A camera or spray tank hangs under a drone on two round rails, and each rail is held at two points. Design what holds it there.

The floor above is a 2 mm plate. Take its underside as datum: the rail's axis runs level, 11 mm below. At each point the floor has two 2.7 mm holes, 6 mm either side of the axis, for M2.5 x 6 screws from above. The rail sits in a rubber bush with a neck 15 mm across and 5 mm long between two 17 mm lips, which is pushed in from one end.

Payload and rails put 43 N on each point, and a hard landing doubles that. Nothing may stand in the way of clamps on the rail close by. Twelve hundred a year.

The bush sets the middle: a 15 mm bore through a body 5 mm thick, so that its lips close on both faces. Around it I leave a 3 mm ring, 21 mm across. In a hard landing the ring's two sides carry 86 / (2 x 3 x 5) = 3 MPa in plain tension. Bending counts for more. Taken as a free ring of 9 mm mean radius with the whole load on its lowest point, it sees 86 x 9 / 3.14 = 246 N mm there. The section modulus is 5 x 3 x 3 / 6 = 7.5 mm³, so that makes 33 MPa, and 6061-T6 yields at about 240.

Above the axis the ring runs up into a straight block, 21 mm wide, whose flat top lies on the floor. The width takes both screws, 12 mm apart. I drill the two M2.5 threads 9 mm deep from the top, so they break out into the bore and the tap has a free way through. About 6.5 mm of metal remains there, and the screws use 4.

It is one flat outline in 6061-T6, so it can be milled in one setting, with the screw holes drilled from the top afterwards. At 5 mm thick, it takes little of the rail's length from the clamps.

The model, in CadQuery:

```python
"""Rail hanger. Origin on the rail's axis, midway through the thickness: y points up to the floor, whose underside is at y = 11, and z runs along the rail."""

import cadquery as cq

RAIL_DROP = 11
HANGER_W, HANGER_T, HANGER_BORE, HANGER_SCREW, HANGER_DRILL = 21, 5, 15, 6, 9


def hanger_outline():
    return (
        cq.Workplane("XY")
        .moveTo(-HANGER_W / 2, RAIL_DROP)
        .lineTo(-HANGER_W / 2, 0)
        .threePointArc((0, -HANGER_W / 2), (HANGER_W / 2, 0))
        .lineTo(HANGER_W / 2, RAIL_DROP)
        .close()
    )


screw_holes = (
    cq.Workplane("XZ", origin=(0, RAIL_DROP, 0))
    .pushPoints([(s * HANGER_SCREW, 0) for s in (1, -1)])
    .circle(2.5 / 2)
    .extrude(HANGER_DRILL)
)

hanger = (
    hanger_outline()
    .moveTo(0, 0)
    .circle(HANGER_BORE / 2)
    .extrude(HANGER_T / 2, both=True)
    .cut(screw_holes)
)

result = hanger
```
